Six steel strings leave the bridge over this part, and it passes their vibration to a pickup strip beneath it. It drops into a slot 3.0 mm wide, with straight walls 68 mm long, and must lift out by hand when the strings are off. Datum: the middle of the pickup's upper face; x to the bass, z up the slot, which leans back 7° from the strings' pull. The bridge's surface is about 4.5 mm up the slot.

The strings cross at x = ±5.2, ±15.6 and ±26 mm. The outer two rest at z = 7.25 (treble) and 8.59 (bass), and the six must follow the fingerboard's curve, radius 350 mm. Together they press with an estimated 350 N square to the guitar's top and 95 N toward the neck. Wound strings saw at it during tuning. 2,000 a year.

Hard phenolic resin resists the wound strings and passes vibration well. The saddle is milled from sheet, since parallel faces without draft suit the slot. At 2.95 mm thick it has 0.05 mm of play, so it slides yet does not rattle.

The crown follows the 350 mm radius. To put the bass string 1.3 mm above the treble one, its highest point, 9 mm, lies 9 mm toward the bass. Across its thickness the crown is fully rounded, so each string leaves from one line.

Half of the height is buried. The strings' force leans 15° and the slot 7°, so it meets the foot about 1.2 mm off centre, and 1.3 mm under the tallest string. That is inside the half thickness of 1.475 mm, so the saddle does not tip over. It is outside the middle third, 0.49 mm either side of centre, so the foot presses on the pickup mainly along its neck side and its rear edge carries nothing. The slot's wall stops any further lean. The foot can be lapped to lower the strings.

CAD program (OpenSCAD, mm):

```openscad
/*
Saddle. A sliding fit, half buried, and leaning back into the strings' thrust,
so that they do not tip it over. Its crown is highest toward the bass side.
*/

$fn = 96;

camber = 350;
saddle_l = 68;
saddle_h = 9;
saddle_shift = 9;
saddle_t = 2.95;

module slot(length, d) {
    hull()
        for (side = [-1, 1])
            translate([side * (length - d) / 2, 0])
                circle(d = d);
}

module saddle() {
    intersection() {
        translate([saddle_shift, 0, saddle_h - camber])
            rotate([90, 0, 0])
                rotate(90 - 10)
                    rotate_extrude(angle = 20, $fn = 1440)
                        translate([camber - saddle_h, 0])
                            slot(2 * saddle_h, saddle_t);
        translate([-saddle_l / 2, -saddle_t, 0])
            cube([saddle_l, 2 * saddle_t, 2 * saddle_h]);
    }
}

saddle();
```
